Three decks of a folding chassis section need tying together at the middle, and stiffening across.

Take the underside of the lowest deck as zero. The decks are each 3 mm thick and lie at 0 to 3, 6.3 to 9.3 and 9.3 to 12.3 mm. On the centre line the lower two have a slot of 8 x 3 mm, and the top one has a slot of 34 x 3 mm lying across the section. All are open from above. Four other uprights close by are pressed into all three decks. Gears run under the lowest deck, so nothing may stick out there.

The wheels on either side bend the section across with up to about 62 N mm when the model rocks on two of them. It is a wooden kit for home building, without glue. We need 20,000 a year.

One flat T is meant for both jobs: a stem through the lower decks and a wide bar in the top one. It stiffens the section, but as drawn it ties only the lower two decks together. It is 3 mm birch plywood, laser-cut, and drops in from above.

The stem is 8.08 mm wide, so it grips the two 8 mm slots. It is 9.3 mm long and ends flush with the lowest deck, clear of the gears. The bar's shoulders land on the middle deck and set the height. The bar keeps the top deck from sliding but doesn't grip it; the four other uprights hold that deck down. For the T to tie it too, the bar must be 34.08 mm wide, with its lower corners bevelled like the stem's.

The bar fills the 34 mm slot and rises to 15 mm, which is 2.7 mm above the top deck. That makes it 5.7 mm deep at the middle. If it carried the whole 62 N mm alone, the stress would be 62 / (3 × 5.7² / 6) = 3.8 MPa. Towards the ends the bending needs less depth, so it slopes down to 0.6 mm above the deck.

The model, in FreeCAD:

```python
"""Cross rib, drawn with x across the section and y upward; the underside of the lowest deck lies at y = FLOOR_Z, not at zero."""

import FreeCAD as App
import Part
from FreeCAD import Vector

T = 3
GRIP = 0.08  # a tab is so much wider than its mortise
LEAD_IN = 0.4
FLOOR_Z = 25
SPIDER_Z = 31.3
TOP_Z = SPIDER_Z + T
RIB_X, RIB_STEM = 17, 8

half = (RIB_STEM + GRIP) / 2
side = [
    (half - LEAD_IN / 2, FLOOR_Z),
    (half, FLOOR_Z + LEAD_IN),
    (half, TOP_Z),
    (RIB_X, TOP_Z),
    (RIB_X, TOP_Z + T + 0.6),
    (RIB_X - 5, 40),
]
corners = side + [(-x, y) for x, y in reversed(side)]
points = [Vector(x, y, -T / 2) for x, y in corners]
rib = Part.Face(Part.makePolygon(points + points[:1])).extrude(Vector(0, 0, T))

# the two upper corners
upper = [e for e in rib.Edges if abs(e.CenterOfMass.y - 40) < 1e-4 and e.BoundBox.ZLength > T / 2]
rib = rib.makeFillet(4, upper)

result = rib
Part.show(result)
```
